Design the small gear on the traction motor of a driverless truck. It drives a spur gear of 97 teeth, module 1.5, 20 degree pressure angle and 14 face width, whose axis is 87 from the motor's.

The motor shaft is 12 in diameter, with a shoulder 1 mm before the large gear's near face and a circlip groove 16 after that shoulder. A 4 x 4 key, 14 long, lies 2.5 deep in the shaft.

The motor gives 3.8 N m continuously and 11 N m at its peak, in both directions, at up to 3,000 rpm. The gears run in oil. Motor and pinion are pushed into the closed gear case together. We build 400 trucks a year with one each.

The centre distance fixes the tooth count: 2 x 87 / 1.5 = 116, less 97, leaves 19. Shoulder and circlip fix the width at 16, so the teeth overlap the large gear by 1 on each side.

The teeth must find the large gear's gaps unseen in the closed case. Sharp ends would catch there, and hardened corners chip. So the blank is turned to the tip diameter, 31.5, with a chamfer of 0.5 x 45 degrees at both ends, before the teeth are hobbed. It stays within the overlap, so it costs no working width. The tips are only 0.9 wide, and 1.5 at the chamfered end faces. There 0.5 off both flanks as well would leave less than 0.5, which would harden right through and chip. The flanks' end edges are therefore just brushed free of burrs before hardening.

What remains is strength. The peak torque puts 11 / 0.01425 = 772 N on the teeth. At the root that is only about 110 MPa, but the flanks see a contact pressure of about 720 MPa. Unhardened steel would pit under that. So the pinion is hobbed from 16MnCr5 and case hardened, which gives hard flanks over a tough core.

The bore is ground after hardening, to 12.02, so that it runs true and slides onto the shaft. A broached keyway takes the key. Its floor is 7.8 from the axis, its corners are at 8.05 and the tooth roots at 12.4, which leaves 4.3 of steel at the thinnest, 2.9 times the module.

The part in CadQuery (millimetres):

```python
"""Motor pinion."""

import math
import cadquery as cq

FAST = (1.5, 19, 97)
BACKLASH = 0.1
FAST_AT = 55
FAST_W = 14


def keyway_top(key):
    return key[3] / 2 - key[4] + key[1] + 0.3


def gear_outline(module, teeth):
    """Involute teeth of 20 degrees, one of them on +x."""
    pitch = module * teeth / 2
    base, tip, root = pitch * math.cos(math.radians(20)), pitch + module, pitch - 1.25 * module
    involute = lambda r: math.tan(math.acos(min(base / r, 1))) - math.acos(min(base / r, 1))
    half = lambda r: (math.pi * module / 2 - BACKLASH) / (2 * pitch) + involute(pitch) - involute(r)
    at = lambda r, a: (r * math.cos(a), r * math.sin(a))
    low = max(base, root)
    flank = (low + tip) / 2 - 0.15 * module
    step = 2 * math.pi / teeth
    outline = cq.Workplane("XY").moveTo(*at(root, -half(low)))
    for k in range(teeth):
        mid = k * step
        if low > root:
            outline = outline.lineTo(*at(low, mid - half(low)))
        outline = (
            outline.threePointArc(at(flank, mid - half(flank)), at(tip, mid - half(tip)))
            .threePointArc(at(tip, mid), at(tip, mid + half(tip)))
            .threePointArc(at(flank, mid + half(flank)), at(low, mid + half(low)))
        )
        if low > root:
            outline = outline.lineTo(*at(root, mid + half(low)))
        outline = outline.threePointArc(at(root, mid + step / 2), at(root, mid + step - half(low)))
    return outline.close()


def tip_diameter(module, teeth):
    return module * (teeth + 2)


MOTOR_KEY = (4, 4, 14, 12, 2.5, FAST_AT + FAST_W / 2)
MOTOR_PINION_W = FAST_W + 2


def keyed_gear(module, teeth, width, bore, key, edge=0.5):
    blank = (
        cq.Workplane("XY")
        .circle(tip_diameter(module, teeth) / 2)
        .circle(bore / 2)
        .extrude(width)
        .edges("%CIRCLE")
        .chamfer(edge)  # its chamfers become those of the tips
    )
    keyway = cq.Workplane("XY").box(keyway_top(key), key[0], width, centered=(False, True, False))
    return blank.intersect(gear_outline(module, teeth).extrude(width)).cut(keyway)


MOTOR_PINION = (*FAST[:2], MOTOR_PINION_W, 12.02, MOTOR_KEY)

result = keyed_gear(*MOTOR_PINION)
```
